- The curved door of a round machine base needs a part that stops it flush with the wall and lets one hand knob hold it shut.
- Datum: the base's centre line; bearings from the middle of the door. The knob stands 209 mm above the floor.
- Door and wall share an outside radius of 285.75 mm. Both are painted.
- The door ends at 39.3° and the wall begins at 40°.
- The knob is 30 mm in diameter. Its M8 stud screws into the wall at 45.5°.
- The door hangs on a welded hinge, so its position varies a little.
- Worst load: a pull of 1,300 N on the shut door, if all of it reaches the knob.
- 40 a year, in a wet shop.

A strap across the gap can be both stop and latch. It is welded to the door, and its free end lands on the wall, where the knob clamps it.

It is laser-cut from 6.35 mm S235 plate, pressed to the drum's curve, as its 102 mm are too short for plate rolls, then drilled. It is painted with the door, once it is welded on. Its inside radius is 285.85 mm, 0.1 mm more than the wall's, as room for paint.

The strap is 50.8 mm high and runs from 28.7° to 49°. That puts 53 mm of it on the door for the welds. At the other end it reaches 18 mm past the stud, so there is steel under the whole 30 mm knob, though its flat face touches the curved strap only along an upright line. The hole is 10 mm, which gives the M8 stud 1 mm all round for a door that hangs slightly off.

If the knob alone holds 1,300 N, the strap bends at the door's edge, 31 mm away: 40 N m on 50.8 × 6.35²/6 = 341 mm³, or about 120 MPa. That is half the steel's yield.

The model, in build123d:

```python
"""Latch tab. z = 0 lies at the knob's height, 209 above the floor; the door faces -y."""

import math
from build123d import *

PLATE_1_4 = 6.35
ENAMEL = 0.1  # room for the paint under what lies on a painted face
BASE_R = 285.75
BASE_OUT = BASE_R + ENAMEL
LATCH_FROM, LATCH_TO, LATCH_H, LATCH_T, LATCH_HOLE = 28.7, 49, 50.8, PLATE_1_4, 10
KNOB_AZ = 45.5


def polar(az, r, z=0.0):
    return (r * math.sin(math.radians(az)), -r * math.cos(math.radians(az)), z)


def radial(az, r, z):
    """A place on an upright cylinder: z points outward, y upward."""
    return Rot(0, 0, az) * Pos(0, -r, z) * Rot(90, 0, 0)


def sector(r0, r1, az0, az1, z=0.0):
    """Part of a ring, between two bearings."""
    inner, outer = ([polar(az, r) for az in (az0, (az0 + az1) / 2, az1)] for r in (r0, r1))
    with BuildSketch(Plane.XY.offset(z)) as part_ring:
        with BuildLine():
            ThreePointArc(*outer)
            Line(outer[2], inner[2])
            ThreePointArc(*inner[::-1])
            Line(inner[0], outer[0])
        make_face()
    return part_ring.sketch


with BuildPart() as tab:
    extrude(sector(BASE_OUT, BASE_OUT + LATCH_T, LATCH_FROM, LATCH_TO), LATCH_H / 2, both=True)
    with Locations(radial(KNOB_AZ, BASE_R, 0)):
        Cylinder(LATCH_HOLE / 2, 3 * LATCH_T, mode=Mode.SUBTRACT)

result = tab.part
```
